On the right side of a powered walking frame, an arm joins the hip joint to a crosswise bar behind the pelvis and lets the hip be set up to 25 mm down its slope, which is 20.5 mm further forward and 14.3 mm lower; the datum is the hip axis at the drive's inner face, with the hip fully back. The hip's tongue, 35.9 mm wide, has its outer face in the datum plane, rises rearward at 34.9°, ends 160 mm from the axis with its corners rounded to 3.2 mm, and has M6 threads at 120 and 145 mm; the bar, 39.9 mm high and 13.95 mm deep, is centred 179 mm behind and 125 mm above, ends 2 mm outward of the datum and has M6 threads 11 mm above and below its centre. The hip's brake can put 130 N m through it, a cover of 61 mm radius turns round the axis, a cable inlet passes 37.5 mm outward, and cable clips need M5 and M3 threads; 50 a year.

Both joints must carry torque without relying on friction, so each neighbour sits in a fitted recess. The tongue runs in a groove 36 mm wide and 4 mm deep. Fully forward it still engages 61 mm, of which the rounded corners leave 57.6 mm of flank, and 130 N m gives 6 × 130,000 / (4 × 57.6²) = 59 MPa there. The bar's end sits 6 mm deep in a 14 mm wide socket, at about 82 MPa. These pressures suit 7075-T6.

A 6.6 mm slot, with end centres 95.3 and 144.7 mm from the axis, lets the tongue's screws travel 25 mm and stops them at both ends.

The arm is 50 mm wide and 26 mm thick, from 4 mm inside the datum to 22 mm outside, under the cable inlet. It starts 74 mm from the axis, clear of the cover. A 12 mm deep recess outside sinks the clamp screws and leaves 9 mm walls, whose edges take the clips' threads. It is milled from plate, groove and socket first.

The part in CadQuery (millimetres):

```python
"""Pelvic arm right."""

import math
import cadquery as cq

CLEAR = {3: 3.4, 4: 4.5, 5: 5.5, 6: 6.6, 8: 9}
DEPTH_TRAVEL = 25

HIP_TONGUE_W, HIP_TONGUE_END, DEPTH_SCREWS = 36, 160, (120, 145)
TICK_PITCH, TICK_W, TICK_DEEP = 10, 1, 0.3
BEAM_X, BEAM_Y = 179, 125  # middle of the bar
ARM_ANGLE = math.degrees(math.atan2(BEAM_Y, BEAM_X))
ARM_W, ARM_FROM, ARM_Z0, ARM_Z1, ARM_HEAD, ARM_SOCKET, ARM_RECESS = 50, 74, -4, 22, (27, 58), 6, 12
ARM_WALL, ARM_EDGE_SCREWS = 9, [(146, 1, 5), (146, -1, 5), (110, -1, 3), (92, -1, 3)]  # along the arm, upper or lower edge, thread; they take clips and accessories
SLIDE_W = 40
SLIDE_T = 14
SLIDE_SCREWS = (-11, 11)


def polar(r, angle):
    return r * math.cos(math.radians(angle)), r * math.sin(math.radians(angle))


def level(z):
    return cq.Workplane("XY", origin=(0, 0, z))


def slant(z):
    """A workplane at height z with x along the arm."""
    return cq.Workplane(cq.Plane(origin=(0, 0, z), xDir=(*polar(1, ARM_ANGLE), 0), normal=(0, 0, 1)))


def block(plane, x0, x1, y0, y1, height, r=0):
    body = plane.center((x0 + x1) / 2, (y0 + y1) / 2).rect(x1 - x0, y1 - y0).extrude(height)
    return body.edges("|Z").fillet(r) if r else body


ARM_TICKS = [(r, (6 + 19) / 2) for r in range(162, 190, TICK_PITCH // 2)]
ARM_SCREWS = [(BEAM_X, BEAM_Y + y) for y in SLIDE_SCREWS]


def arm_block():
    w, h = ARM_HEAD
    thick = ARM_Z1 - ARM_Z0
    play = (CLEAR[6] - 6) / 2

    head = block(level(ARM_Z0), BEAM_X - w / 2 - 10, BEAM_X + w / 2, BEAM_Y - h / 2 - 8, BEAM_Y + h / 2, thick)
    arm = (
        block(slant(ARM_Z0), ARM_FROM, math.hypot(BEAM_X, BEAM_Y) - 8, -ARM_W / 2, ARM_W / 2, thick)
        .union(head)
        .edges("|Z")
        .fillet(9)
    )

    tongue = block(slant(ARM_Z0), ARM_FROM - 10, HIP_TONGUE_END + 4, -HIP_TONGUE_W / 2, HIP_TONGUE_W / 2, -ARM_Z0, 5)
    recess = block(slant(ARM_Z1 - ARM_RECESS), ARM_FROM + 8, DEPTH_SCREWS[1] + 11, ARM_WALL - ARM_W / 2, ARM_W / 2 - ARM_WALL, ARM_RECESS, 8)
    arm = arm.cut(tongue).cut(recess)

    r0, r1 = DEPTH_SCREWS[0] - DEPTH_TRAVEL + play, DEPTH_SCREWS[1] - play
    arm = arm.cut(slant(ARM_Z0).center((r0 + r1) / 2, 0).slot2D(r1 - r0 + CLEAR[6], CLEAR[6]).extrude(thick))

    # its flanks carry the hip's torque
    socket = block(level(ARM_Z0), BEAM_X - SLIDE_T / 2, BEAM_X + SLIDE_T / 2, BEAM_Y - SLIDE_W / 2 - 3.2, BEAM_Y + SLIDE_W / 2 + 3.2, ARM_SOCKET, 3.2)
    arm = arm.cut(socket)

    arm = arm.cut(level(ARM_Z0).pushPoints(ARM_SCREWS).circle(CLEAR[6] / 2).extrude(thick))
    arm = arm.cut(level(ARM_Z1).pushPoints(ARM_SCREWS).circle(11 / 2).extrude(-7))
    return arm.cut(slant(ARM_Z1).pushPoints(ARM_TICKS).slot2D(19 - 6 + TICK_W, TICK_W, 90).extrude(-TICK_DEEP))


def make_pelvic_arm():
    arm = arm_block()
    for r, edge, d in ARM_EDGE_SCREWS:
        origin = slant(ARM_Z1 - ARM_RECESS / 2).plane.toWorldCoords((r, edge * ARM_W / 2, 0))
        seat = cq.Plane(origin=origin, xDir=(0, 0, 1), normal=(*polar(edge, ARM_ANGLE + 90), 0))
        arm = arm.cut(cq.Workplane(seat).circle(d / 2).extrude(-ARM_WALL - 1))
    return arm


part = make_pelvic_arm()

result = part.mirror("YZ")
```
